The last intermediate gear of a small servo drives the output wheel and takes the highest tooth load in the train. Heights start at its underside, where it stands on a pinion end 2.6 mm across.

- Pin: fixed, hardened, 1 mm.
- From one side, 4 mm away: 9 teeth, module 0.28, 20 degrees, tip radius 1.64 mm, from -0.2 to 1.9 mm. Ratio 9:19.
- Below those teeth, on the same axis: their gear's 24-tooth wheel, tip radius 3.19 mm, top at -0.2 mm. It runs under this gear.
- To the other side, 4.25 mm away: output wheel with 19 teeth, module 0.3, 20 degrees, tip radius 3.08 mm, from 2.1 to 5.3 mm. Ratio 9:19.
- The output's hub, radius 1.25 mm, runs down past the lower teeth.
- Ceiling at 5.4 mm; side walls 1.82 mm off axis near it.
- Output stall torque: 88.3 mN·m.
- 264 rpm, greased, 200,000 a year.

At stall the output wheel pushes back with 88.3 / 2.68 mm = 33 N, so I give the upper pinion all the height there is. It runs from the top of the lower wheel at 1.9 mm up to 5.3 mm, covers the mate's full 3.2 mm face, and leaves 0.1 mm of end play under the ceiling.

Nine teeth of module 0.3 keep a rim of 0.6 mm round the bore. The nominal root stress is an estimated 70 to 80 MPa, which calls for PA6 with 30% glass. Repeated stalls still need testing.

The lower wheel has 19 teeth and is 5.83 mm across, which passes the output's hub with 0.09 mm to spare. It is moulded in one piece on a core pin, with a bore of 1.02 mm. Its gate lies in a well 1.7 mm off axis, just outside the pinion end it stands on.

The part in build123d (millimetres):

```python
"""Fourth gear."""

from collections import namedtuple
from math import acos, atan2, cos, degrees, hypot, pi, radians, sin, sqrt, tan
from build123d import *

BOTTOM_H, MIDDLE_H = 6.7, 8.5
SEAM = BOTTOM_H + MIDDLE_H
WELL_DEPTH = 3.05
DECK = SEAM - WELL_DEPTH
FIT = 0.05  # a side, the countersink at the foot of the bore
LEAD_IN = 0.15
Stage = namedtuple("Stage", "module pinion wheel centres pressure_angle shift pinion_addendum wheel_addendum backlash")
STAGE_4 = Stage(0.28, 9, 19, 4, 20, 0.4, 0.95, 1, 0.03)
STAGE_5 = Stage(0.3, 9, 19, 4.25, 20, 0.3, 1, 0.9, 0.03)
TIP_CLEARANCE = 0.06
FLANK_RUN_OUT = 0.2  # modules of roll by which the involute goes on below the mate's reach
RUN_PLAY, END_PLAY, WHEEL_GAP = 0.02, 0.1, 0.2
PAD_H = 0.15
COLLAR_D, COLLAR_H = 2.8, 0.05  # not used on this gear
FACE_1, FACE_2, FACE_3, FACE_4, FACE_5 = 0.7, 1, 0.9, 1.9, 3.2
GATE_AT = 1.7  # the gate lies in a well, clear of the wheel that runs 0.2 below
GATE_WELL_D = 0.7
GATE_WELL_DEPTH = 0.1
LEVEL_1 = DECK + PAD_H
LEVEL_2 = LEVEL_1 + FACE_1 + WHEEL_GAP
LEVEL_3 = LEVEL_2 + FACE_2 + WHEEL_GAP
LEVEL_4 = LEVEL_3 + FACE_3 + WHEEL_GAP
LEVEL_5 = LEVEL_4 + FACE_4 + WHEEL_GAP
HUMP_CEILING = LEVEL_5 + FACE_5 + END_PLAY
PIN_A_D = 1
UP = (Align.CENTER, Align.CENTER, Align.MIN)


def level(z):
    return Plane.XY.offset(z)


def polar(radius, angle):
    return radius * cos(angle), radius * sin(angle)


def lead_in(diameter, size=LEAD_IN):
    """Countersinks the mouth of a hole that opens downward."""
    Cone(diameter / 2 + size, diameter / 2, size, align=UP, mode=Mode.SUBTRACT)


def gate_well():
    """Sinks the well round a pin gate into a face that looks downward."""
    Cone(GATE_WELL_D / 2, GATE_WELL_D / 2 - GATE_WELL_DEPTH, GATE_WELL_DEPTH, align=UP, mode=Mode.SUBTRACT)


def involute(angle):
    return tan(angle) - angle


def gears_of(stage):
    """Teeth, shift, base radius and tip radius of the pinion and of the wheel, which takes the shift that the centre distance leaves."""
    alpha, teeth = radians(stage.pressure_angle), stage.pinion + stage.wheel
    working = acos(stage.module * teeth / 2 * cos(alpha) / stage.centres)
    wheel_shift = (involute(working) - involute(alpha)) * teeth / (2 * tan(alpha)) - stage.shift
    return [(count, shift, stage.module * count / 2 * cos(alpha), stage.module * (count / 2 + shift + addendum))
            for count, shift, addendum in ((stage.pinion, stage.shift, stage.pinion_addendum), (stage.wheel, wheel_shift, stage.wheel_addendum))]


def gear_outline(stage, gear, mate):
    """Involute spur teeth, the first one centred on +x; each root leaves its flanks on their tangents, outside the path of the mate's tips."""
    (teeth, shift, base_r, tip_r), (*_, mate_base_r, mate_tip_r) = gear, mate
    alpha, step = radians(stage.pressure_angle), 2 * pi / teeth
    root_r = stage.centres - mate_tip_r - TIP_CLEARANCE
    first_contact = sqrt(stage.centres ** 2 - (base_r + mate_base_r) ** 2) - sqrt(mate_tip_r ** 2 - mate_base_r ** 2)
    foot_roll, tip_roll = max(0, first_contact - FLANK_RUN_OUT * stage.module), sqrt(tip_r ** 2 - base_r ** 2)

    def half_gap(roll):
        return (pi / 2 - 2 * shift * tan(alpha) + stage.backlash / 2 / stage.module) / teeth - involute(alpha) + involute(atan2(roll, base_r))

    rolls = [foot_roll + (tip_roll - foot_roll) * sqrt(k / 4) for k in range(5)]
    foot_x, foot_y = polar(hypot(base_r, foot_roll), half_gap(foot_roll))
    corner_y = foot_y - (foot_x - root_r) * tan(half_gap(foot_roll) + atan2(foot_roll, base_r))
    with BuildLine() as gap:
        for side in (1, -1):
            flank = Spline(*[polar(hypot(base_r, roll), side * half_gap(roll)) for roll in rolls])
            Bezier(flank @ 0, (root_r, side * corner_y), (root_r, 0))
        Line(polar(tip_r, half_gap(tip_roll)), polar(tip_r, step - half_gap(tip_roll)))
    with BuildSketch() as outline:
        make_face([turn * edge for turn in PolarLocations(0, teeth, degrees(step / 2)) for edge in gap.edges()])
    return outline.sketch


def pinion_outline(stage):
    return gear_outline(stage, *gears_of(stage))


def wheel_outline(stage):
    return gear_outline(stage, *reversed(gears_of(stage)))


wheel_stage = STAGE_4
face = FACE_4
pinion_stage = STAGE_5
height = HUMP_CEILING - END_PLAY - LEVEL_4
pin_d = PIN_A_D
collar = False

bore = pin_d + RUN_PLAY
with BuildPart() as gear:
    extrude(wheel_outline(wheel_stage), face)
    extrude(level(face) * pinion_outline(pinion_stage), height - face)
    if collar:
        Cylinder(COLLAR_D / 2, face + COLLAR_H, align=UP)
    with Locations((0, 0, height)):
        Hole(bore / 2)
    lead_in(bore, FIT)
    with Locations((-GATE_AT, 0, 0)):
        gate_well()

result = gear.part
```
